A spring-applied holding brake needs the moving plate between its magnet and its friction disc. When the coil is on, the plate is drawn 0.2 mm to the magnet; when it is off, eight springs press the plate on the lining.

- Magnet: 144 outside, 52 bore; inner pole out to 86, outer pole from 117. Release takes 1,450 N, a flux of about 2.5 mWb from pole to pole.
- Springs: 12 outside, on a 69 circle, 181 N each.
- Lining: 98 to 116 diameter; the plate takes 27 Nm from it.
- Guides: three posts of 9.85 on a 128 circle at 0, 120 and 240°; turning play 0.2° at most.
- Three screw heads, 11 across, stand through the plate's plane on the same circle at 60, 180 and 300°.

The surroundings are dry and dusty with lining wear. Quantity: 3,000 a year.

The plate is part of the magnetic circuit, so it is mild steel S235. It is flat, and 3,000 a year suit laser cutting, with the guide holes reamed and both faces ground. The faces stay bare, since a coating would rub off on the lining.

It covers both poles, 52 to 144 mm. Flux crowds where it leaves the inner pole, at diameter 86. With 5.8 mm of thickness the section there is π × 86 × 5.8 = 1,567 mm², so 2.5 mWb gives 1.6 T, about as much as mild steel carries well.

The guide holes are 10 mm, 0.15 over the posts. At radius 64 that is 0.13° of play. The 27 Nm puts 141 N on each post, or 2.5 N/mm² in the hole, so the plate still slides freely.

Open notches 12 mm wide clear the screw heads, and let the screws be driven with the plate in place.

The part in build123d (millimetres):

```python
"""Armature."""

from math import cos, hypot, radians, sin
from build123d import *

YOKE_D = 144
YOKE_BORE = 52
POST_PCD = 128
POST_ANGLES = (0, 120, 240)
BOLT_ANGLES = (60, 180, 300)
POST_D = 10
BOLT_NOTCH = 12
ARMATURE_T = 5.8
PLATE_EDGE_R = 2


def polar(r, angle):
    return r * cos(radians(angle)), r * sin(radians(angle))


def bolt_circle(d, angles):
    return [polar(d / 2, a) for a in angles]


def notched_disc(bore):
    """A brake plate with open notches for the yoke's screws."""
    with BuildSketch() as sketch:
        Circle(YOKE_D / 2)
        with Locations(*[Rot(0, 0, a) for a in BOLT_ANGLES]), Locations((POST_PCD / 2 + BOLT_NOTCH / 2, 0)):
            SlotCenterToCenter(BOLT_NOTCH, BOLT_NOTCH, mode=Mode.SUBTRACT)
        fillet([v for v in sketch.vertices() if hypot(v.X, v.Y) > YOKE_D / 2 - 0.01 and abs(v.Y) > 0.01], PLATE_EDGE_R)
        Circle(bore / 2, mode=Mode.SUBTRACT)
    return sketch.sketch


with BuildPart() as part:
    extrude(notched_disc(YOKE_BORE), ARMATURE_T)
    with Locations(*bolt_circle(POST_PCD, POST_ANGLES)):
        Hole(POST_D / 2)

result = part.part
```
